This part carries half the length of a gear rack on a welded track bed, and holds it straight while a motor drives a carriage of about 4.4 t along it.

Datum: the lower back edge of the rack, at the middle of this half; y points toward the teeth.
- The rack's underside lies 40 mm above the bed beam, to which the part is welded.
- Rack screws: M8 at x = ±63.6 and ±190.9, y = 11, reaching 15 mm below the rack. One 8 mm dowel at x = 0, y = 11 reaches 12 mm below it.
- The halves follow each other at 508.9 mm.
- Room: another bar stands at y = −11, and the pinion's tips pass at y = 23.
- Peak drive force is 12 kN along the rack, with 4.4 kN pushing it back from the pinion.
- The bed distorts as it is welded.
- 320 a year.

Since the bed moves in welding, the true surfaces have to be cut afterwards. The part starts as a sawn S235 bar, 30 mm wide, and is welded on with 5 mm of height to spare. Milling then takes the seat down to 40 mm but leaves a strip 9 mm wide at the back. That strip is the shoulder the rack lies against, and it takes the 4.4 kN from the pinion, so the screws need not locate the rack.

The seat reaches 21 mm forward of the shoulder and stops 2 mm short of the pinion's tips. At 507 mm long it leaves about 2 mm to the next one.

Four M8 threads, 18 mm deep, and the 8 mm reamed hole are cut after milling. At about 17 kN preload and a friction of 0.15, the screws hold 10 kN, against a 6 kN share. The seat stays bare and oiled, because paint would spoil the fit. The oil is wiped off with solvent before the rack goes on: with oil between the faces the friction drops to about 0.1, and the screws hold only 6.8 kN.

The model, in CadQuery:

```python
"""Rack seat. The origin is the middle of its underside, on the bed beam; the rack's lower back edge lies at y = -6, z = 40."""

import math
import cadquery as cq

PITCH = {3: 0.5, 4: 0.7, 5: 0.8, 6: 1, 8: 1.25, 10: 1.5, 12: 1.75, 16: 2, 20: 2.5}
TAP_DRILL = {3: 2.5, 4: 3.3, 5: 4.2, 6: 5, 8: 6.8, 10: 8.5, 12: 10.2, 16: 14, 20: 17.5}
GAP = 2
FACE_STOCK = 5


def row_of(pitch, count):
    return [pitch * (k - (count - 1) / 2) for k in range(count)]


RAIL_Y = (-900, 400)
SEAT = (80, 40)
MODULE = 3
RACK_TEETH = 108
RACK_SIDE = 29
RACK_SCREWS = 8
RACK_SEAT = 30
RACK_DOWEL = 8
RACK_LENGTH = RACK_TEETH * MODULE * math.pi
RACK_Y = RAIL_Y[0] + 77  # the pitch line


def turned(points):
    """Revolves an outline of (radius, height) about the Z axis."""
    return cq.Workplane("XZ").polyline(points).close().revolve(360, (0, 0), (0, 1))


def tapped(m, depth):
    """The cutter for a blind thread; the drill goes on past it."""
    r, core = m / 2, TAP_DRILL[m] / 2
    drill_depth = depth + 3 * PITCH[m]
    point = (0, -drill_depth - core * math.tan(math.radians(20)))
    return turned([(0, 0), (r, 0), (r, -depth), (core, -depth), (core, -drill_depth), point])


def reamed(d, depth):
    """The cutter for a blind reamed hole; the drill goes on past it."""
    r, core = d / 2, (d - 0.15) / 2
    drill_depth = depth + 1
    point = (0, -drill_depth - core * math.tan(math.radians(20)))
    return turned([(0, 0), (r, 0), (r, -drill_depth), point])


RACK_HOLE_Y = RACK_Y + MODULE - RACK_SIDE + 11
RACK_SEAT_PITCH = RACK_LENGTH / 2
RACK_SEAT_Y = RACK_Y - MODULE - GAP - RACK_SEAT / 2  # it ends short of the pinion's tips
RACK_BACK = RACK_Y + MODULE - RACK_SIDE - RACK_SEAT_Y
pitch = round(RACK_SEAT_PITCH)
width = RACK_SEAT
shoulder = RACK_BACK
hole_y = RACK_HOLE_Y - RACK_SEAT_Y

bar = cq.Workplane("XY").box(pitch - GAP, width, SEAT[1], centered=(True, True, False))
bar = bar.union(
    cq.Workplane("XY", origin=(0, -width / 2, SEAT[1]))
    .box(pitch - GAP, shoulder + width / 2, FACE_STOCK, centered=(True, False, False))
)

screw_hole = tapped(8, 18)
for x in row_of(RACK_LENGTH / RACK_SCREWS, RACK_SCREWS // 2):
    bar = bar.cut(screw_hole.translate((x, hole_y, SEAT[1])))
bar = bar.cut(reamed(RACK_DOWEL, 14).translate((0, hole_y, SEAT[1])))

result = bar
```
